In a robot's forearm drive, a short shaft with a 17-tooth pinion turns a 138 mm wheel, and this piece holds the shaft's two bearings and lets a fitter shift the shaft 0.1 mm either way to set the backlash. Counted forward from the housing's face, the bearings (28 mm outside, 8 mm wide) lie at −11 to −3 and 21 to 29 mm, a spring pressing the front one back with 60 N; the wheel, its axis 76.5 mm above the shaft's, turns at 1 to 17 mm; the housing offers a 34 mm bore, 29.5 mm deep, and two M5 threads 24.5 mm from its middle, 30° below level on either side. Teeth push with up to 1.4 kN, a gear hub leaves free only the first 15 mm behind the face and reaches on, 16 mm thick, to the rear bearing's inner ring, all runs in oil, and 1,500 are needed yearly.

One bush for both bearings keeps them in line while the mesh is set. Its outside is ground 0.2 mm off the bore's centre. The offset starts square to the line between shaft and wheel, so 30° of turn either way moves the shaft by 0.2 × sin 30° = 0.1 mm.

It is turned from free-cutting steel: the wall is about 3 mm and the load small. The bore is ground in one pass for both bearings. The rear one rests on a shoulder with a 24 mm opening, against the spring's push.

A 62 mm flange, 6 mm thick, lies on the housing's face. Its two slots reach 30° to both sides of their bolts, to match the turn, and a 6 mm notch in the rim takes a hook spanner. A groove beside the flange gives the grinding wheel room to run out.

Between the bearings, the upper half is milled away from 0.3 to 18.5 mm. The wheel reaches the pinion there, at either end of the turn.

CAD program (build123d, mm):

```python
"""Eccentric bush. The bore's axis is z, which points forward; the housing's face lies at z = 125, and the wheel toward +y."""

import math
from collections import namedtuple
from build123d import *

Bore = namedtuple("Bore", "name axis level spot steps cored reliefs", defaults=[0, ()])  # steps: (diameter, level of its floor)
Flat = namedtuple("Flat", "name axis level u v")
Pocket = namedtuple("Pocket", "name axis level floor u v r")
Groove = namedtuple("Groove", "name axis level line")  # line: the corner circles of its inner wall
Wall = namedtuple("Wall", "name axis level floor line")  # of a cored opening
ArcSlots = namedtuple("ArcSlots", "name axis level floor spot r angles sweep width")  # each reaches sweep degrees to both sides of its angle
Round = namedtuple("Round", "start outside inside", defaults=[()])  # steps: (diameter, where it ends)
Gear = namedtuple("Gear", "module teeth start end")


def polar(r, angle, centre=(0, 0)):
    return centre[0] + r * math.cos(math.radians(angle)), centre[1] + r * math.sin(math.radians(angle))


def corners(points):
    """The corner circles (u, v, r) of a polygon (u, v, radius), anticlockwise; hollow corners have r < 0."""
    points = [(*p, 0)[:3] for p in points]
    if sum(a[0] * b[1] - a[1] * b[0] for a, b in zip(points, points[1:] + points[:1])) < 0:
        points.reverse()
    circles = []
    for before, (u, v, r), after in zip(points[-1:] + points, points, points[1:] + points[:1]):
        a, b = (Vector(p[0] - u, p[1] - v).normalized() for p in (before, after))
        bend = b.cross(a).Z
        centre = Vector(u, v) + (a + b) * (r / abs(bend) if r else 0)
        circles.append((centre.X, centre.Y, math.copysign(r, bend)))
    return circles


CLEARANCE = {3: 3.4, 4: 4.5, 5: 5.5, 6: 6.6, 8: 9, 10: 11, 12: 13.5, 16: 18.5}
LEAD_IN = 0.5
EDGE = 0.4
STOCK = 3
PILOT_PLAY = 0.02  # h6 in H6: the ground outside in the housing's bore
G6 = 0.016
DRILL_POINT = 140
GLAND_DEPTH = 1.5
GLAND_WIDTH = 2.65
CENTRE = (0, 0)
HOUSING_FRONT = 125
LAY_PINION_TEETH = Gear(1, 17, 125, 143)
ECCENTRIC, BUSH_D, BUSH_FLANGE, BUSH_SWEEP = 0.2, 34, (62, 6), 30
BUSH_BOLT_R, BUSH_BOLT_ANGLES, LAY_BEARINGS, LAY_END = 24.5, (-30, -150), (114, 146), 154
BUSH_BACK, BUSH_CENTRE, BUSH_BLANK = HOUSING_FRONT - BUSH_FLANGE[1], (-ECCENTRIC, 0), BUSH_D + 0.5  # the bush is drawn about its bore
ECCENTRIC_BUSH = Round(111, ((BUSH_BLANK, BUSH_BACK), (BUSH_FLANGE[0], HOUSING_FRONT), (BUSH_BLANK, LAY_END - 1), (BUSH_BLANK, LAY_END - 1, BUSH_BLANK - 2, LAY_END)), ((24, LAY_BEARINGS[0]), (28 + G6, LAY_END)))
BUSH_RELIEF = (33, HOUSING_FRONT, 2)  # for the grinding wheel: diameter, level, width
BUSH_CUTS = [
    ArcSlots("bolt slots", "-Z", BUSH_BACK, HOUSING_FRONT + 0.4, BUSH_CENTRE, BUSH_BOLT_R, BUSH_BOLT_ANGLES, BUSH_SWEEP, CLEARANCE[5]),
    Pocket("spanner notch", "-Z", BUSH_BACK, HOUSING_FRONT + 0.4, (-3, 3), (-38, -26), 2.9),
    Pocket("wheel window", "+Y", BUSH_BLANK / 2, 0, (-26, 26), (HOUSING_FRONT + 0.3, LAY_PINION_TEETH.end + 0.5), 5),
]


def point(axis, level, u=0, v=0):
    return Vector({"X": (level, u, v), "Y": (u, level, v), "Z": (u, v, level)}[axis[-1]])


def sign(axis):
    return -1 if axis[0] == "-" else 1


def seat(axis, level=0, spot=CENTRE, turn=0):
    """The place on a face whose z looks along the axis."""
    return Plane(point(axis, level, *spot), point(axis, 0, 1, 0), point(axis, sign(axis))).location * Rot(0, 0, turn)


def oblong(u, v, r=0):
    return corners([(u[0], v[0], r), (u[1], v[0], r), (u[1], v[1], r), (u[0], v[1], r)])


def wraps(circles, inset=0):
    """Where a taut band round the circles meets, passes and leaves each: (centre, radius, three points)."""
    circles = [(u, v, r - inset) for u, v, r in circles]
    if len(circles) == 1:
        return [((u, v), r, [polar(r, start + 90 * k, (u, v)) for k in range(3)]) for u, v, r in circles for start in (0, 180)]
    normals = [math.degrees(math.atan2(b[1] - a[1], b[0] - a[0]) - math.acos((a[2] - b[2]) / math.dist(a[:2], b[:2]))) for a, b in zip(circles, circles[1:] + circles[:1])]
    arcs = []
    for (u, v, r), start, end in zip(circles, normals[-1:] + normals, normals):
        sweep = (end - start) % 360 if r > 0 else -((start - end) % 360)
        arcs.append(((u, v), r, [polar(r, start + sweep * k / 2, (u, v)) for k in range(3)]))
    return arcs


def outline(circles, axis, level, inset=0):
    """The sketch inside that band."""
    if len(circles) == 1:
        return Face(Wire.make_circle(circles[0][2] - inset, Plane(seat(axis, level, circles[0][:2], 37))))
    arcs, edges = wraps(circles, inset), []
    for (_, r, spots), (_, _, following) in zip(arcs, arcs[1:] + arcs[:1]):
        if r:
            edges.append(Edge.make_three_point_arc(*(point(axis, level, *s) for s in spots)))
        edges.append(Edge.make_line(point(axis, level, *spots[2]), point(axis, level, *following[0])))
    return Face(Wire(edges))


def prism(circles, axis, start, end, inset=0):
    with BuildPart() as part:
        extrude(outline(circles, axis, start, inset), abs(end - start), dir=point(axis, end - start).normalized())
    return part.part


def spun(profile, axis="Z", spot=CENTRE, level=0):
    """A profile (radius, level, corner radius) revolved about the axis through the spot."""
    with BuildPart() as part:
        revolve(seat(axis, level, spot, 37) * outline(corners(profile), "Y", 0), Axis(point(axis, 0, *spot), point(axis, 1)))
    return part.part


def contour(start, steps, inside=False):
    """The (radius, level) line of turned steps, with a chamfer on each edge that stands out. A step of four numbers is a cone."""
    line, level = [], start
    for step in steps:
        line += [(step[0] / 2, level), (step[-2] / 2, step[-1])]
        level = step[-1]
    line = [p for p, q in zip(line, [None] + line) if p != q]
    metal = 1000 if inside else 0
    chamfered = []
    for a, b, c in zip([(metal, start)] + line, line, line[1:] + [(metal, level)]):
        into, out = Vector(b) - Vector(a), Vector(c) - Vector(b)
        if b[0] and into.normalized().cross(out.normalized()).Z * (-1 if inside else 1) > 0.99:
            chamfered += [tuple(Vector(b) - into.normalized() * EDGE)[:2], tuple(Vector(b) + out.normalized() * EDGE)[:2]]
        else:
            chamfered.append(b)
    return chamfered


def section(shape):
    """The half section of a turned piece, as a sketch."""
    inside = contour(shape.start, shape.inside or ((0, shape.outside[-1][-1]),), True)
    return outline(corners(contour(shape.start, shape.outside) + inside[::-1]), "Y", 0)


def pilot_drill(holes):
    """Diameter and full depth of the drill that goes first."""
    if holes.kind == "tap":
        return round(holes.d - holes.pitch + 0.01, 1), holes.depth + (0 if holes.through else 2.5 * holes.pitch)
    if holes.kind == "ream":
        return round(holes.d - 0.2, 1), holes.depth + 1
    return holes.d, holes.depth


def hole_profile(holes):
    d, depth = pilot_drill(holes)
    wide, up = holes.spot_face or (holes.d, 0.5)
    profile = [(0, up), (wide / 2, up)] + ([(wide / 2, 0), (holes.d / 2, 0)] if holes.spot_face else [])
    if holes.kind == "spot face":
        return profile[:3] + [(0, 0)]
    profile.append((holes.d / 2, -holes.depth))
    if holes.through:
        return profile + [(0, -holes.depth)]
    if d < holes.d:
        profile += [(d / 2, -holes.depth), (d / 2, -depth)]
    return profile + [(0, -depth - (d <= 25) * d / 2 / math.tan(math.radians((holes.point or DRILL_POINT) / 2)))]


def is_seat(step, d):
    """Small inner steps of a bore are only clearance, and stay as drilled."""
    return step == 0 or d > 27


def has_lead_in(bore, step, depth):
    d = bore.steps[step][0]
    return step == 0 or is_seat(step, d) and depth >= 7 and d not in bore.reliefs


def bore_profile(bore):
    """A stepped bore with a lead-in at its mouth and at each seat."""
    profile, top = [(0, STOCK), (bore.steps[0][0] / 2 + LEAD_IN, STOCK)], 0
    for step, (d, level) in enumerate(bore.steps):
        floor = -abs(level - bore.level)
        profile += [(d / 2 + LEAD_IN, top), (d / 2, top - LEAD_IN)] if has_lead_in(bore, step, top - floor) else [(d / 2, top)]
        profile.append((d / 2, top := floor))
    return list(dict.fromkeys(profile)) + [(0, top)]


def slot_arcs(slots, angle, inset=0):
    """The four arcs round one of the ArcSlots, anticlockwise and in the form of wraps()."""
    half, first, last = slots.width / 2 - inset, angle - slots.sweep, angle + slots.sweep
    sides = [(slots.spot, way * slots.r + half, [polar(slots.r + way * half, a, slots.spot) for a in (first, angle, last)[::way]]) for way in (1, -1)]
    ends = [(centre, half, [polar(half, start + 90 * k, centre) for k in range(3)]) for centre, start in ((polar(slots.r, last, slots.spot), last), (polar(slots.r, first, slots.spot), first + 180))]
    return [sides[0], ends[0], sides[1], ends[1]]


def arc_slot(slots, angle):
    rim = Wire([Edge.make_three_point_arc(*(point(slots.axis, slots.level, *s) for s in spots)) for *_, spots in slot_arcs(slots, angle)])
    with BuildPart() as slot:
        extrude(Face(rim), abs(slots.floor - slots.level), dir=point(slots.axis, -sign(slots.axis)))
    return slot.part


def cutters(feature):
    """What a machined feature takes away."""
    if isinstance(feature, Flat):
        return [prism(oblong(feature.u, feature.v), feature.axis, feature.level, feature.level + sign(feature.axis) * 4 * STOCK)]
    if isinstance(feature, Pocket):
        return [prism(oblong(feature.u, feature.v, feature.r), feature.axis, feature.level + sign(feature.axis), feature.floor)]
    if isinstance(feature, Wall):
        return [prism(feature.line, feature.axis, feature.level + sign(feature.axis), feature.floor)]
    if isinstance(feature, Groove):
        ends = feature.level + sign(feature.axis), feature.level - sign(feature.axis) * GLAND_DEPTH
        return [prism(feature.line, feature.axis, *ends, -GLAND_WIDTH) - prism(feature.line, feature.axis, *ends)]
    if isinstance(feature, ArcSlots):
        return [arc_slot(feature, angle) for angle in feature.angles]
    if isinstance(feature, Bore):
        return [spun(bore_profile(feature), feature.axis, feature.spot, feature.level)]
    return [spun(hole_profile(feature), feature.axis, spot, feature.level) for spot in feature.spots]


def machine(*features, turn=0):
    """Cuts faces, bores, pockets, grooves and holes in the piece that is being built, turned about its z."""
    for feature in features:
        add([Rot(0, 0, turn) * cutter for cutter in cutters(feature)], mode=Mode.SUBTRACT)


def tube(bore, d, start, end):
    return spun([(bore / 2, start), (d / 2, start), (d / 2, end), (bore / 2, end)])


with BuildPart() as bush:
    revolve(section(ECCENTRIC_BUSH), Axis.Z)
    add(Pos(*BUSH_CENTRE) * tube(BUSH_D - PILOT_PLAY, BUSH_D + 2, HOUSING_FRONT, LAY_END), mode=Mode.SUBTRACT)
    add(tube(BUSH_RELIEF[0], BUSH_D + 2, HOUSING_FRONT, HOUSING_FRONT + BUSH_RELIEF[2]), mode=Mode.SUBTRACT)
    machine(*BUSH_CUTS)

result = bush.part
```
